Lathe operators bore these gripping jaws to fit each job, between 60 and 140 mm in diameter, and six of them stand at 60° round the work. Taking the pitch line of the sliding jaw's serrations as datum, the seat is 30.96 mm wide with 1.5 mm x 60° serrations, a nut 11.96 mm wide stands 3 mm above it, and two M10 screws 20 mm apart, 30 mm long under heads 16 mm across and 10 mm high, must reach from 12 mm above the datum down into that nut. Every jaw presses on the work with 10.7 kN in coolant, and new chucks alone take 1,800 a year.

The customer's own lathe has to cut the jaw, so it is C45, milled and left soft.

It is 72 mm long, 31 mm wide to match its seat, and 32 mm high. The nose narrows to 12 mm over its first 6 mm, so six jaws can close until their shoulders meet, at a circle of about 42 mm. That leaves room to grip 60 mm work.

The serrations take the grip force and let the jaw be reset in 1.5 mm steps. A 12 mm slot, 5 mm deep, clears the nut by 2 mm in height, so that the jaw seats on its serrations.

Counterbores 20 mm deep put the screw heads' seats 12 mm above the pitch line, as the 30 mm screws need. The heads then lie 10 mm below the top, which keeps them clear of a shallow step bored for the work. The screws sit 37 and 57 mm from the nose, so there is metal in front of them to bore away.

CAD program (CadQuery, mm):

```python
"""Soft jaw."""

from math import radians, tan
import cadquery as cq

BREAK = 0.5
M10_CLEAR, M10_CB = 11, 17
PITCH = 1.5
CREST = 0.45
ROOT = PITCH / 4 / tan(radians(30))
SLOT_W = 12
BOLT_PITCH = 20
JAW_L = 72
JAW_W = 31
JAW_H = 32
NOSE_W = 12
NOSE_L = 6
JAW_SLOT_DEPTH, JAW_CB_DEPTH, JAW_BOLTS_X = 5, 20, 47


def serration(length, z, facing):
    """The vee grooves of a face whose pitch line lies at z and which looks up (1) or down (-1)."""
    half = (ROOT + CREST) * tan(radians(30))
    root, crest = z - facing * ROOT, z + facing * CREST
    grooves = cq.Workplane("XZ")
    for i in range(round(length / PITCH) + 1):
        x = i * PITCH
        grooves = grooves.polyline([(x, root), (x + half, crest), (x - half, crest)]).close()
    return grooves.extrude(JAW_W, both=True)


JAW_OUTLINE = [(0, -NOSE_W / 2), (NOSE_L, -JAW_W / 2), (JAW_L, -JAW_W / 2), (JAW_L, JAW_W / 2), (NOSE_L, JAW_W / 2), (0, NOSE_W / 2)]

jaw = (
    cq.Workplane("XY", origin=(0, 0, -CREST))
    .polyline(JAW_OUTLINE)
    .close()
    .extrude(JAW_H + CREST)
    .faces(">Z")
    .edges()
    .chamfer(BREAK)
    .cut(cq.Workplane("XY").box(2 * JAW_L, SLOT_W, 2 * JAW_SLOT_DEPTH))
    .cut(serration(JAW_L, 0, -1))
)
jaw = (
    jaw.copyWorkplane(cq.Workplane("XY", origin=(JAW_BOLTS_X, 0, JAW_H)))
    .rarray(BOLT_PITCH, 1, 2, 1)
    .hole(M10_CLEAR)
    .copyWorkplane(cq.Workplane("XY", origin=(JAW_BOLTS_X, 0, JAW_H)))
    .rarray(BOLT_PITCH, 1, 2, 1)
    .cskHole(M10_CB, M10_CB + 2 * BREAK, 90, JAW_CB_DEPTH)
)

result = jaw
```
